Between the two stages of a planetary joint we need a disc that carries three planets and drives the next sun gear. Measure from its planet-side face.

The three planets turn on pins 14.25 mm from the axis, 120° apart, with 4.03 mm feet and a shoulder that stops on the face. Each pin is loaded with 241 N, 1.85 mm in front of it. The torque is 10.3 N m, reversing, at 1,730 rpm.

The sun has 36 teeth of module 0.5, cut down to 18.2 mm across for a length of 3.5 mm, and then a shoulder at full tooth height. It comes from the far side. The disc turns inside gear teeth whose tips are on 41 mm. Another carrier turns 3.8 mm behind the planet-side face. Keep it light; it speeds up and slows down constantly. We make 5,000 joints a year, with one disc each.

The pins hang from one side only, so their holes must resist 241 N x 1.85 mm = 0.45 N m of tipping without opening up. That calls for steel, and 42CrMo4 bought tempered needs no hardening after the holes are reamed. The disc is turned from bar and its spline broached.

It is 3.5 mm thick, the full length of the sun's spline, and leaves 0.3 mm to the next carrier. The 39 mm outside clears the gear teeth by 1 mm and leaves 3.3 mm of steel outside each 4 mm pin hole, so the 0.03 mm press holds.

The bore repeats the sun's 36 teeth and grips their tips and flanks, so it centres the sun and carries the 10.3 N m without a key. Six 6.5 mm windows between the pins save about 5 g, with at least 1.9 mm of steel left round each.

The part in CadQuery (millimetres):

```python
"""First carrier, drawn from its far face, where the sun enters; the planet-side face is on top, at z = 3.5."""

from math import acos, cos, degrees, pi, radians, sin, tan
import cadquery as cq

PRESS = 0.02
MODULE, PRESSURE_ANGLE, BACKLASH = 0.5, 20, 0.04
PLANETS = 3
SUN1_TEETH = 30
PLANET1_TEETH = 27
SUN2_TEETH = 36
ORBIT1 = MODULE * (SUN1_TEETH + PLANET1_TEETH) / 2
PIN1_SEAT_D = 4
CARRIER1_T, CARRIER1_D, CARRIER1_WINDOW_D = 3.5, 39, 6.5
CARRIER1_WINDOWS = [k * 120 / PLANETS for k in range(3 * PLANETS) if k % 3]
SPLINE_D, SPLINE_GRIP = 18.2, 0.01  # the second sun's teeth, cut down up to a shoulder; tight on each flank pair


def polar(r, angle):
    return r * cos(radians(angle)), r * sin(radians(angle))


def tooth_points(teeth, thicker, addendum, steps=2):
    """Each tooth's two flanks, counter-clockwise from foot to foot; the first tooth lies on +x."""
    pitch = MODULE * teeth / 2
    base, foot, tip = pitch * cos(radians(PRESSURE_ANGLE)), pitch - 1.05 * MODULE, pitch + addendum * MODULE

    def involute(r):
        roll = acos(min(base / r, 1))
        return tan(roll) - roll

    start = max(base, foot)
    radii = [foot] * (foot < base) + [start + (tip - start) * k / steps for k in range(steps + 1)]
    flank = [(r, degrees((pi * MODULE / 2 + thicker) / (2 * pitch) + involute(pitch) - involute(r))) for r in radii]
    return [([polar(r, k * 360 / teeth - a) for r, a in flank], [polar(r, k * 360 / teeth + a) for r, a in flank[::-1]]) for k in range(teeth)]


def gear(teeth, thicker=-BACKLASH / 2, addendum=1, dedendum=1.25):
    """Outline of an involute spur gear with round roots."""
    flanks = tooth_points(teeth, thicker, addendum)
    tip = MODULE * (teeth / 2 + addendum)
    outline = cq.Workplane("XY").moveTo(*flanks[0][0][0])
    for k, (up, down) in enumerate(flanks):
        if len(up) > 3:
            outline = outline.lineTo(*up[1])
        outline = (
            outline.threePointArc(up[-2], up[-1])
            .threePointArc(polar(tip, k * 360 / teeth), down[0])
            .threePointArc(down[1], down[2])
        )
        if len(down) > 3:
            outline = outline.lineTo(*down[-1])
        root = polar(MODULE * (teeth / 2 - dedendum), (k + 0.5) * 360 / teeth)
        outline = outline.threePointArc(root, flanks[(k + 1) % teeth][0][0])
    return outline.close()


SPLINE_FORM = dict(teeth=SUN2_TEETH, thicker=-BACKLASH / 2 - SPLINE_GRIP, addendum=((SPLINE_D - PRESS) / MODULE - SUN2_TEETH) / 2)

carrier = (
    cq.Workplane("XY")
    .circle(CARRIER1_D / 2)
    .circle(MODULE * (SUN2_TEETH - 2) / 2)
    .extrude(CARRIER1_T)
    .edges("%CIRCLE")
    .chamfer(0.2)
    .cut(gear(**SPLINE_FORM).extrude(CARRIER1_T))
)
carrier = (
    carrier.faces(">Z")
    .workplane(origin=(0, 0, 0))
    .polarArray(ORBIT1, 0, 360, PLANETS)
    .cskHole(PIN1_SEAT_D, PIN1_SEAT_D + 0.4, 90)
)
carrier = (
    carrier.faces(">Z")
    .workplane(origin=(0, 0, 0))
    .pushPoints([polar(ORBIT1, a) for a in CARRIER1_WINDOWS])
    .hole(CARRIER1_WINDOW_D)
)

result = carrier
```
